- Holds the gearmotor and bevel gears that steer one corner wheel of a rover. Eight a year.
- Datum: steering axis and the seat on the foot below; x toward the suspension arm, z up, in mm.
- Foot: a face 30 wide from x = -15, with M3 threads at (-9, ±9) and (43, 0). A 16 mm bearing on the axis stands 2 proud of it.
- Bevel wheel on the axis: 25 in diameter. The pinion, 13.6 in diameter, has its axis along x at z = 17.
- Gearmotor: its 24 mm square flange seats at x = 20. Pilot 14; two M2.5 screws, 9.6 off the axis in y and z, on one diagonal. The body is 22 in diameter and runs out to x = 59.
- Lid: seats at z = 46 with two M2.5 screws at (17.5, ±10.7). A potentiometer, 24 in diameter, hangs 8 below it on the axis; its lead must get out.
- Jammed, the gearmotor gives 1.3 N m.
- Fine dust must stay off the gears.

The gears mesh properly only if the bearing's axis and the motor's axis keep their places, so one solid piece should hold both. At eight a year that means milling from 6061-T6; a casting would need a pattern and the same machining afterwards.

The proud bearing is the pilot: a 16 mm bore in the 3 mm floor drops over it. A 5 mm bulkhead between x = 15 and 20 carries the flange and parts two spaces. The gear box on one side is closed by floor, bulkhead and lid, with sealant in the lid's joint instead of a gasket. The motor bay on the other is open at the top and the end, so the motor slides in with its pinion through the 14.1 mm pilot bore.

The side walls are 2 mm, which leaves 26 mm inside for the bevel wheel and the potentiometer. The jam torque puts 1.3/0.027 = 48 N on each flange screw. A 5 mm hole in the nose takes the potentiometer's lead through a grommet. The lid screws go into the top of the bulkhead. Nothing presses the lid down at the nose, 32.5 mm from them, so a dry joint would let fine dust in to the gears. A 1 mm bead of silicone sealant therefore goes all round the top of the gear box just before the lid. It is a neutral-cure grade, as the acid that other grades give off would corrode the gears and the potentiometer's contacts. The grommet alone would let dust in too, as its bore is 3 mm and the lead only 1.6 mm thick; once the lead is through, the gap round it is filled with the same sealant. To open the gear box again, the lid has to be cut free and sealed afresh.

The part in CadQuery (millimetres):

```python
"""Steering housing. Bevel box and motor bay, parted by the bulkhead that the gearmotor is flanged to."""

import cadquery as cq

PITCH = {2: 0.4, 2.5: 0.45, 3: 0.5, 4: 0.7, 5: 0.8, 6: 1, 8: 1.25}
CLEAR = {2: 2.4, 2.5: 2.9, 3: 3.4, 4: 4.5, 5: 5.5}
STEER_W, STEER_H, STEER_NOSE, STEER_TAIL, STEER_WALL, STEER_FLOOR = 30, 46, -15, 49, 2, 3
STEER_BULKHEAD = (15, 20)
STEER_MOTOR_Z = 17
STEER_FLANGE_HOLES = [(-9.6, 9.6), (9.6, -9.6)]
STEER_BOSS_D = 14  # the gearmotor's pilot; its pinion passes through the same bore
STEER_BEARING = (8, 16, 5)  # 688
STEER_BEARING_Z = (-17, -3)
HOUSING_SCREWS = [(-9, -9), (-9, 9), (43, 0)]
LID_SCREWS = [(17.5, -10.7), (17.5, 10.7)]  # the lid is bedded in silicone sealant round the gear box
LEAD_HOLE_Z, LEAD_HOLE_D = 32, 5  # for a grommet, filled with sealant round the lead


def middle(span):
    return (span[0] + span[1]) / 2


def size(span):
    return span[1] - span[0]


def tapped(d, depth):
    """A blind tapped hole down from z = 0, drilled three pitches deeper."""
    core, drilled = (d - PITCH[d]) / 2, depth + 3 * PITCH[d]
    return (
        cq.Workplane("XZ")
        .polyline([(0, 0), (d / 2, 0), (d / 2, -depth), (core, -depth), (core, -drilled), (0, -drilled - 0.6 * core)])
        .close()
        .revolve(360, (0, 0, 0), (0, 1, 0))
    )


inside, gears = STEER_W - 2 * STEER_WALL, (STEER_NOSE + STEER_WALL, STEER_BULKHEAD[0])

housing = (
    cq.Workplane("XY", origin=(STEER_NOSE, 0, 0))
    .box(STEER_TAIL - STEER_NOSE, STEER_W, STEER_H, centered=(False, True, False))
    .edges("|Z and <X")
    .fillet(6)
)
gear_box = (
    cq.Workplane("XY", origin=(middle(gears), 0, STEER_FLOOR))
    .rect(size(gears), inside)
    .extrude(STEER_H)
    .edges("|Z")
    .fillet(5.5)
)
motor_bay = (
    cq.Workplane("XY", origin=(STEER_BULKHEAD[1], 0, STEER_FLOOR))
    .box(STEER_TAIL, inside, 2 * STEER_H, centered=(False, True, False))
    .edges("|X")
    .fillet(4.2)
)
housing = housing.cut(gear_box).cut(motor_bay)

# the upper bearing is its pilot
housing = housing.cut(cq.Workplane("XY").circle(STEER_BEARING[1] / 2).extrude(STEER_BEARING_Z[1] + STEER_BEARING[2]))
housing = housing.cut(cq.Workplane("XY").circle(STEER_BEARING[1] / 2 - 1.5).extrude(STEER_FLOOR))
housing = housing.cut(cq.Workplane("XY").pushPoints(HOUSING_SCREWS).circle(CLEAR[3] / 2).extrude(STEER_FLOOR))

flange = (
    cq.Workplane("YZ", origin=(STEER_BULKHEAD[1], 0, STEER_MOTOR_Z))
    .circle(STEER_BOSS_D / 2 + 0.05)
    .pushPoints(STEER_FLANGE_HOLES)
    .circle(2.5 / 2)  # M2.5
    .extrude(-size(STEER_BULKHEAD) - 3)
)
housing = housing.cut(flange)

for x, y in LID_SCREWS:
    housing = housing.cut(tapped(2.5, 6.5).translate((x, y, STEER_H)))

housing = housing.cut(
    cq.Workplane("YZ", origin=(STEER_NOSE, 0, LEAD_HOLE_Z)).circle(LEAD_HOLE_D / 2).extrude(STEER_WALL)
)

result = housing
```
